The open rear of a small electronics housing needs a lid that a technician can remove. Datum: housing axis and its rear face, z = 0, z outward, y up.

- Housing: 56 mm square, M2.5 threads 8 mm deep at (±24.3, ±24.3).
- Opening: 50 mm wide, y = -25 to 23.5, corners cut along x + y = 42.5.
- A 1 mm O-ring lies in the housing's face and needs a flat surface.
- A circuit board, 45 mm wide and 1.6 mm thick, ends at z = -0.5 with its underside at y = 17.4. The lid must steady this edge.
- Two supply leads bow out to z = 0.3, below that board.
- Water jets from outside; no other load than handling.
- 3,000 a year.

The lid needs a flat sealing face, a locating step and a pocket. I mill it from 6061-T6 plate in two set-ups, which needs no dedicated tool at 3,000 a year.

A 1.5 mm step enters the housing with 0.3 mm of play all round. A slot across it, 2.2 mm wide, takes the 1.6 mm board edge. The board goes in 1 mm and has 0.5 mm left in front of it, so the lid closes on the O-ring first. The slot's mouth is bevelled to catch the board.

The pocket reaches z = 1.5 and clears the bowed leads by 1.2 mm. The lid is 3.5 mm thick, so 2 mm remain behind the pocket. Countersunk screw holes keep the heads below the outer face.

CAD program (FreeCAD, mm):

```python
"""Rear cover."""

import math
import FreeCAD as App
import Part
from FreeCAD import Vector

SIZE = 56
CORNER = 3.5
BOX_END = 166.5
LENGTH = 170
EDGE = 0.3
SEAM = 0.15
BOX_SCREW_AT = 24.3  # M2.5 screws in the box's ends
BOX_CLEAR = 2.7
SINK_M25 = 5.6
WALL, TOP_WALL, ROOM_CUT, ROOM_R, ROOM_PLAY = 3, 4.5, 42.5, 3, 0.3  # ROOM_CUT: x + y along the room's cut corners
COVER_SPIGOT, COVER_POCKET, COVER_RIM = 1.5, 3, 2.5
PCB = 1.6
DECK_Y = 17.4
DECK_PLAY = 0.3
DECK_MIDDLE, DECK_SLOT = DECK_Y + PCB / 2, PCB + 2 * DECK_PLAY
ROOM_HALF, CEILING = SIZE / 2 - WALL, SIZE / 2 - TOP_WALL


def corners(x, y):
    return [(x, y), (-x, y), (-x, -y), (x, -y)]


BOX_SCREWS = corners(BOX_SCREW_AT, BOX_SCREW_AT)


def round_upright(shape, radius):
    """Round the edges that run along z."""
    upright = [e for e in shape.Edges if abs(e.tangentAt(e.FirstParameter).z) > 0.9]
    return shape.makeFillet(radius, upright)


def octagon(half, top, cut, radius, height):
    """A square block of that half width, from z = -COVER_SPIGOT up, ending at y = top, whose corners are cut along x + y = cut and rounded."""
    side = cut * math.sqrt(2)
    block = Part.makeBox(2 * half, top + half, height, Vector(-half, -half, -COVER_SPIGOT))
    diamond = Part.makeBox(side, side, height, Vector(-side / 2, -side / 2, -COVER_SPIGOT))
    diamond.rotate(Vector(0, 0, 0), Vector(0, 0, 1), 45)
    return round_upright(block.common(diamond).Solids[0], radius)


def room_block(inset, height):
    return octagon(ROOM_HALF - inset, CEILING - inset, ROOM_CUT - inset * math.sqrt(2), ROOM_R, height)


def deck_slot(deep):
    """The slot for an edge of the connector board, from z = -deep up to z = 0, with its lead-in."""
    half = DECK_SLOT / 2
    points = [(half + EDGE, -deep), (half, -deep + EDGE), (half, 0), (-half, 0), (-half, -deep + EDGE), (-half - EDGE, -deep)]
    profile = [Vector(-SIZE / 2, DECK_MIDDLE + y, z) for y, z in points]
    return Part.Face(Part.makePolygon(profile + profile[:1])).extrude(Vector(SIZE, 0, 0))


def rim(shape, z):
    """The edges that lie flat at z."""
    return [e for e in shape.Edges if abs(e.CenterOfMass.z - z) < 1e-4]


def cover_pocket():
    half = ROOM_HALF - ROOM_PLAY - COVER_RIM
    return octagon(half, DECK_Y - COVER_RIM, ROOM_CUT - (ROOM_PLAY + COVER_RIM) * math.sqrt(2), 2 * ROOM_R, COVER_POCKET)


thick = LENGTH - BOX_END
cover = round_upright(Part.makeBox(SIZE, SIZE, thick, Vector(-SIZE / 2, -SIZE / 2, 0)), CORNER)
cover = cover.makeChamfer(EDGE, rim(cover, thick))
cover = cover.makeChamfer(SEAM, rim(cover, 0))

spigot = room_block(ROOM_PLAY, COVER_SPIGOT)
spigot = spigot.makeChamfer(EDGE, rim(spigot, -COVER_SPIGOT))
spigot = spigot.cut(deck_slot(COVER_SPIGOT))

cover = cover.fuse(spigot).removeSplitter()
cover = cover.cut(cover_pocket())
for x, y in BOX_SCREWS:
    cover = cover.cut(Part.makeCylinder(BOX_CLEAR / 2, thick, Vector(x, y, 0)))
    cover = cover.cut(Part.makeCone(0, SINK_M25 / 2, SINK_M25 / 2, Vector(x, y, thick - SINK_M25 / 2)))

result = cover.removeSplitter()
Part.show(result)
```
